Firing pulses enter a power module through plug-on contacts, 120,000 of them a year. Each is pressed from above into a plastic shelf 3 mm thick, through a slot 2.74 x 0.8 mm; with the slot's centre on the shelf's top face as datum, the shelf ends 2.9 mm to one side along the slot's length, and a lead with a 0.2 mm² conductor comes up past that edge to be soldered. A cover is fitted later, its underside 4 mm up, with an opening 3.4 x 1.4 mm. Above it a receptacle for 2.8 x 0.8 mm tabs to IEC 61210 is pushed on with up to 53 N, and the tip must stand 14 mm above the shelf.

The receptacle fixes a blade of 2.8 x 0.8 mm, so the whole contact is stamped flat from 0.8 mm brass, with no bends. Tin makes it solder well.

A 4 mm tang goes through the shelf. It is 0.06 mm longer in section than the slot, and barbs of 0.2 mm on each edge bite into the slot's ends and hold the tab until the cover is on.

Above the tang, a shoulder 7.2 mm long and 3.6 mm high rests on the shelf. Only about 1.4 mm² of it bears on the plastic, between slot and edges, so the 53 N push makes about 40 MPa there, which is to be tested. The shoulder is wider than the cover's opening and ends 0.4 mm below the cover, which therefore traps it when a plug is pulled off.

The shoulder reaches farther on one side. Its 1.2 mm solder eye sits 3.7 mm from the centre, just beyond the shelf's edge, where the lead comes up. Tip and tang have 0.5 mm corner chamfers as lead-ins. These alone would leave the tip square through its 0.8 mm thickness, where the receptacle needs a lead-in too. So both broad faces have a coined bevel within IEC 61210's outline, 0.2 mm deep over the last 0.5 mm, which leaves the tip 0.4 mm thick.

CAD program (CadQuery, mm):

```python
"""Control tab."""

import cadquery as cq

SHELF_Z = 32.5
TAB_W = 2.8
TAB_T = 0.8
TAB_TIP_Z = 46.5
TAB_HOLE = 1.2
TAB_HOLE_DOWN = 1.8
TAB_LEAD = 0.5
TAB_COIN = 0.2  # depth of the tip's bevel on each broad face, over the last TAB_LEAD
TANG_L = 4
SHOULDER = 2
LUG_L = 5.2
LUG_H = 3.6
EYE_X = 3.7
BARB, BARB_L, BARB_DOWN = 0.2, 1.2, 1.4  # bites into the slot's ends


def tab_outline():
    """Blade above, barbed tang below; the shoulder between them is trapped by shelf and cover, and carries the solder eye."""
    tip = TAB_TIP_Z - SHELF_Z
    lug = cq.Sketch().rect(SHOULDER + LUG_L, LUG_H).vertices().fillet(TAB_T / 2).reset()
    return (
        cq.Sketch()
        .push([(0, (tip - TANG_L) / 2)])
        .rect(TAB_W, TANG_L + tip)
        .reset()
        .vertices()
        .chamfer(TAB_LEAD)
        .reset()
        .polygon([
            (-TAB_W / 2 - BARB, -BARB_DOWN),
            (-TAB_W / 2, -BARB_DOWN - BARB_L),
            (TAB_W / 2, -BARB_DOWN - BARB_L),
            (TAB_W / 2 + BARB, -BARB_DOWN),
            (-TAB_W / 2 - BARB, -BARB_DOWN),
        ])
        .push([((LUG_L - SHOULDER) / 2, LUG_H / 2)])
        .face(lug)
        .reset()
        .push([(0, tip - TAB_HOLE_DOWN), (EYE_X, LUG_H / 2)])
        .circle(TAB_HOLE / 2, mode="s")
        .reset()
        .clean()
    )


def tip_bevel():
    """The wedge that coining presses out of one broad face, to lead the tip into its receptacle."""
    tip = TAB_TIP_Z - SHELF_Z
    return (
        cq.Workplane("YZ")
        .polyline([(TAB_T / 2, tip - TAB_LEAD), (TAB_T / 2, tip), (TAB_T / 2 - TAB_COIN, tip)])
        .close()
        .extrude(TAB_W, both=True)
    )


tab = cq.Workplane("XZ").placeSketch(tab_outline()).extrude(TAB_T / 2, both=True)
tab = tab.cut(tip_bevel()).cut(tip_bevel().mirror("XZ"))

result = tab
```
